Two people may want to lift our tracked robot with its payload on, one at each side. Design the grip that each of them takes; there is one a side, so 600 a year.

It stands on the outer face of an upright 2 mm plate, held by two M3x6 screws from behind, 64 mm apart on a nearly level line. Take the midpoint of that line as the datum. A screw head, 5.5 mm across and 3 mm high, stands on the plate about 1 mm from it, so the grip has to pass over. A 22 mm roller turns with its axis 20 mm above the line, and moving screw heads come to 11 mm below it. The carrying case leaves 44 mm outward from the plate.

The lift is straight up, along the plate, with 134 N on each grip. Bare hands, dry use.

A bent bar gives a smooth grip in one piece. I use 12 x 5 mm aluminium 6063, bent flatwise to a centreline radius of 8 mm, aged to T6 and tapped in both ends.

The 12 mm side stands upright, in the direction of the lift. It fills 6 mm above and below the screw line, clear of the roller and the moving heads. The grip reaches 42.5 mm of the 44 mm that the case leaves. Behind it are 37.5 mm for fingers, 115 mm long between the legs, so it passes well over the screw head.

The hand sets this size. Four fingers take about 80 mm side by side, and a lifting hand wants at least 30 mm behind the bar. A span of 64 mm, to suit the plate's holes, would leave only 59 mm between the legs, and a rise of 20 mm only 17.5 mm behind the bar. So the span is 120 mm and the rise 40 mm. I ask the plate's designer to move the two screw holes out to match, from 64 to 120 mm apart on the same line and about the same midpoint; the plate is free there.

Each leg carries 67 N at 40 mm, a moment of 2.68 N m. The bar's modulus that way is 5 x 12² / 6 = 120 mm³, so it sees 22 MPa. The foot levers on its edge, 6 mm from the screw, which pulls the M3 with about 450 N. The thread is 6 mm deep, and the screw fills 4 mm of it after the plate.

The bar sees 34 MPa if all 134 N hang at its middle. 6063-T6 yields at about 170 MPa, so this bar and these screws do.

The model, in FreeCAD:

```python
"""Side handle. The origin is the midpoint of the screw line on the plate's outer face; z points outward from the plate, and y is upright."""

import FreeCAD as App
import Part
from FreeCAD import Vector

COARSE = {3: 0.5, 4: 0.7, 5: 0.8}  # ISO 261 pitches
GRIP_SPAN = 120  # four fingers fit between the legs
GRIP_RISE = 40  # and behind the bar
GRIP_W = 12
GRIP_T = 5
GRIP_BEND = 8
GRIP_TAP = 6


def rounded_rectangle(width, height, radius):
    """A face in XY, centred on the origin."""
    x, y = width / 2, height / 2
    cx, cy = x - radius, y - radius
    up = Vector(0, 0, 1)
    return Part.Face(Part.Wire([
        Part.makeLine(Vector(x, -cy, 0), Vector(x, cy, 0)),
        Part.makeCircle(radius, Vector(cx, cy, 0), up, 0, 90),
        Part.makeLine(Vector(cx, y, 0), Vector(-cx, y, 0)),
        Part.makeCircle(radius, Vector(-cx, cy, 0), up, 90, 180),
        Part.makeLine(Vector(-x, cy, 0), Vector(-x, -cy, 0)),
        Part.makeCircle(radius, Vector(-cx, -cy, 0), up, 180, 270),
        Part.makeLine(Vector(-cx, -y, 0), Vector(cx, -y, 0)),
        Part.makeCircle(radius, Vector(cx, -cy, 0), up, 270, 360),
    ]))


def blind_thread(size, depth):
    """The room of a tapped hole whose core is drilled three pitches deeper."""
    core, bottom = (size - COARSE[size]) / 2, -depth - 3 * COARSE[size]
    thread = Part.makeCylinder(size / 2, depth, Vector(0, 0, -depth))
    drill = Part.makeCylinder(core, -depth - bottom, Vector(0, 0, bottom))
    tip = Part.makeCone(0, core, 0.6 * core, Vector(0, 0, bottom - 0.6 * core))
    return thread.multiFuse([drill, tip]).removeSplitter()


span = GRIP_SPAN
rise = GRIP_RISE
bend = GRIP_BEND
tap = 3
depth = GRIP_TAP
section = rounded_rectangle(GRIP_T, GRIP_W, 1)

hole = blind_thread(tap, depth)

# One leg and its bend, then the bar between the bends
foot = section.translated(Vector(-span / 2, 0, 0))
leg = foot.extrude(Vector(0, 0, rise - bend))
leg_end = foot.translated(Vector(0, 0, rise - bend))
pivot = Vector(-span / 2 + bend, 0, rise - bend)
elbow = leg_end.revolve(pivot, Vector(0, 1, 0), 90)
bar = leg_end.rotated(pivot, Vector(0, 1, 0), 90).extrude(Vector(span - 2 * bend, 0, 0))

# The other side is the same, turned half round about z
other = [s.rotated(Vector(0, 0, 0), Vector(0, 0, 1), 180) for s in (leg, elbow)]
handle = bar.multiFuse([leg, elbow, *other]).removeSplitter()

for way in (-1, 1):
    place = App.Placement(Vector(way * span / 2, 0, 0), App.Rotation(Vector(1, 0, 0), 180))
    handle = handle.cut(hole.transformed(place.toMatrix()))

result = handle
Part.show(result)
```
